The cover closes the open side of a toy robot's case for two AA cells. Lengths run from the outer face of the case's upper end, heights from its rim.
- Case: 39 × 80 mm outside, walls 1.5 mm, between body panels 39 mm apart.
- Upper end: a bridge over the end wall leaves a slot 8.5 mm wide and 1.75 mm high above the rim.
- Screw boss: on the centre line at 63.6 mm, top 5.5 mm below the rim, pilot hole 1.8 mm.
- Screw: 2.2 × 12 mm, threaded on its last 5 mm, with a 1.6 mm neck above.
- Contact tails end 0.3 mm below the rim and must not lift out.
- It opens only with a screwdriver, and the undone screw stays with it.
- 50,000 a year.

One screw is enough if the other end hooks in. An 8 mm tongue slides under the bridge, and the screw holds the lower end. The plate is ABS, 1.5 mm thick and 38.2 mm wide, so it clears the body panels. Its flat inner face lies just over the contact tails and keeps them in their slots.

The hole in the plate is 1.8 mm: the 1.6 mm neck slides in it, but the 2.2 mm thread cannot drop through. The screw is driven through once at the factory. Under the plate a tower 5.5 mm long reaches down to the boss, and the 5 mm thread draws back into it when undone.

Two ribs, 2 mm high and 32 mm long, fit between the case's side walls with 0.2 mm of play each side and keep the cover central. The mould parts at the inner face; the core forms ribs and tower.

The part in CadQuery (millimetres):

```python
"""Battery cover. The outer face of the case's upper end lies at Y = 11, and lengths from it run toward -Y.

Z = 0 is the cover's inner face, on the case's rim; +Z points out of the case.
"""

from math import radians, tan
import cadquery as cq

WALL = 1.5  # of the mouldings
RIB = 1.2  # at its root
DRAFT, BOSS_DRAFT = 1, 0.7  # degrees
BODY_X = 19.5  # inner face of a body side
PILOT_D = 1.8
SCREW_HOLE = 2.5
CASE_TOP = 11
CASE_FOOT = -69
COVER_SCREW = (0, -52.6)
COVER_SCREW_L = 12
COVER_SCREW_THREAD = 5
TOWER_D, TOWER_L = 5, COVER_SCREW_L - COVER_SCREW_THREAD - WALL  # under the cover; the undone thread lies in it
TONGUE_W = 8
COVER_RIB_Y = (-40, -8)
COVER_RIB_H = 2


def peg(at, diameter, start, end, draft=BOSS_DRAFT):
    """A boss or a core pin along Z that has this diameter at start and thins toward end."""
    tip = diameter / 2 - abs(end - start) * tan(radians(draft))
    return (
        cq.Workplane("XZ")
        .polyline([(0, start), (diameter / 2, start), (tip, end), (0, end)])
        .close()
        .revolve(360, (0, 0, 0), (0, 1, 0))
        .translate((*at, 0))
    )


def rib(x0, x1, y0, y1, start, end, draft=DRAFT):
    """A rib or a core blade along Z that has these sizes at start and thins toward end."""
    less = 2 * abs(end - start) * tan(radians(draft))
    width, length = abs(x1 - x0), abs(y1 - y0)
    return (
        cq.Workplane("XY", origin=((x0 + x1) / 2, (y0 + y1) / 2, start))
        .rect(width, length)
        .workplane(offset=end - start)
        .rect(width - less, length - less)
        .loft(ruled=True)
    )


edge, end = BODY_X - 0.4, CASE_TOP - WALL - 0.2
cover = (
    cq.Workplane("XY")
    .polyline([
        (-edge, CASE_FOOT),
        (edge, CASE_FOOT),
        (edge, end),
        (TONGUE_W / 2, end),
        (TONGUE_W / 2, CASE_TOP),
        (-TONGUE_W / 2, CASE_TOP),
        (-TONGUE_W / 2, end),
        (-edge, end),
    ])
    .close()
    .extrude(WALL)
    .edges("|Z and >Y").fillet(0.8)
    .edges("|Z and <Y").fillet(2)
    .edges("|Z and (<X or >X)").edges(">Y").fillet(1)
)

for way in (-1, 1):  # ribs that locate it between the walls
    cover = cover.union(
        rib(way * (BODY_X - WALL - 0.2), way * (BODY_X - WALL - 0.2 - RIB), *COVER_RIB_Y, 0, -COVER_RIB_H)
    )

# the maker drives the screw through the tight hole once; from then on its neck slides there
result = (
    cover
    .union(peg(COVER_SCREW, TOWER_D, 0, -TOWER_L))
    .cut(peg(COVER_SCREW, SCREW_HOLE + 0.2, -TOWER_L, 0))
    .cut(peg(COVER_SCREW, PILOT_D, 0, WALL, 0))
)
```
